- A ring that covers the turning joint under a robot's forearm and leads the eye and hand from round to nearly square. It turns with the forearm, ±90°.
- Datum: the roll axis, with height 0 at the seam to the fixed ring below. That ring is 90 across and ends at -0.3.
- Inside, a hub 84 across stands from height 7 to 17. It has six radial pilot holes for 2.9 mm screws at height 12, at 30° and every 60° on.
- Above, the forearm starts at height 17: 84 wide and 92 deep, with flats 66 wide at front and back and convex sides.
- It carries no drive torque, only people's hands.
- One for each of 100 robots a year.

Only touch loads this ring, so its shape is about clearing one neighbour and meeting two others. The outside is a 90 mm cylinder up to height 8.5 and then flares to the forearm's section at 17. At the corners it reaches about 58 mm from the axis, so the flare leans out by more than 45° there. Powder printing in PA12 builds that without supports.

The bore is 84.5 mm, a loose fit on the 84 mm hub. With a top as narrow as the forearm, 84 mm, that bore would break through both sides. So I keep the collar 90 mm wide there, which leaves 2.75 mm of wall and a 3 mm step to the forearm on each side. Depth and flats match.

The lower edge starts 0.3 mm above the seam, so 0.6 mm separates it from the fixed ring. Six screws bear at 45 mm radius. The four toward the sides lie about flush in the flare, in 6 mm wells; the two at front and back stand some 2 mm proud.

CAD program (build123d, mm):

```python
"""Upper collar. z counts from the table: the seam, height 0 in the brief, is at z = 150."""

import math
from functools import cache
from build123d import *

FOOT_H = 10
FLOOR_T = 5
FLOOR = FOOT_H + FLOOR_T
TOP = FLOOR + 87  # the base's top
COLLAR_H, COLLAR_SEAM = 65, 48
PILOT_22 = 1.7
CLEAR_29 = 3.2
ANCHOR_L = 4.5
SEAM_GAP = 0.3
ARM_FULL = (33, 42, 46, 1)
COLLAR_D = 90
HUB_D = 84
HUB_PLAY = 0.5
COLLAR_FLARE = TOP + 56.5
RING_SCREW_Z, RING_SCREWS, RING_SPOT = TOP + 60, [30 + 60 * k for k in range(6)], 6
CUT = Mode.SUBTRACT


def polar(r, degrees):
    return r * math.cos(math.radians(degrees)), r * math.sin(math.radians(degrees))


def rod(a, b, d):
    """A cylinder from a to b: a boss when added, a hole when cut."""
    a, b = Vector(a), Vector(b)
    return Solid.make_cylinder(d / 2, (b - a).length, Plane(a, z_dir=b - a))


def facing(at, way):
    """The place of a screw whose head bears at a point and looks that way."""
    return Plane(at, z_dir=way).location


def anchor_hole(place, bore, depth=ANCHOR_L + 0.6, pilot=PILOT_22):
    """The well for a screw's head, and the hole for its shank: here a clearance hole."""
    return [rod((0, 0, 0), (0, 0, 12), bore).moved(place), rod((0, 0, 0), (0, 0, -depth), pilot).moved(place)]


def arm_section(z, flat, width, depth, full):
    """Flat in front and behind, convex at the sides; nearly an ellipse when full is 0, nearly square at 1."""
    a, b, c = 0.63 + 0.2 * full, 0.13 - 0.085 * full, 0.48 + 0.17 * full
    quarter = [(flat, depth), (flat + a * (width - flat), depth * (1 - b)), (width, c * depth), (width, 0)]
    edges = []
    for s in (1, -1):
        edges += [Edge.make_line((-s * flat, -s * depth, z), (s * flat, -s * depth, z))]
        edges += [Edge.make_bezier(*[(s * x, -s * y, z) for x, y in quarter]), Edge.make_bezier(*[(s * x, s * y, z) for x, y in reversed(quarter)])]
    return Wire(edges)


COLLAR_TOP, COLLAR_SPLIT = TOP + COLLAR_H, TOP + COLLAR_SEAM
RING_SEATS = [facing((*polar(COLLAR_D / 2, a), RING_SCREW_Z), polar(1, a)) for a in RING_SCREWS]


@cache
def make_upper_collar():
    """Turns with the forearm, and flares from the round collar to the forearm's section."""
    r, flare = COLLAR_D / 2, COLLAR_FLARE
    marks = [-126, -54, 0, 54, 126, 180, 234]
    ring = Wire([Edge.make_three_point_arc(*[(*polar(r, a), flare) for a in (start, (start + end) / 2, end)]) for start, end in zip(marks, marks[1:])])
    with BuildPart() as collar:
        add(rod((0, 0, COLLAR_SPLIT + SEAM_GAP), (0, 0, flare), COLLAR_D))
        add(Solid.make_loft([ring, arm_section(COLLAR_TOP, ARM_FULL[0], r, *ARM_FULL[2:])], ruled=True))
        add(rod((0, 0, COLLAR_SPLIT), (0, 0, COLLAR_TOP), HUB_D + HUB_PLAY), mode=CUT)
        add([cutter for place in RING_SEATS for cutter in anchor_hole(place, RING_SPOT, 6, CLEAR_29)], mode=CUT)
    return collar.part


result = make_upper_collar()
```
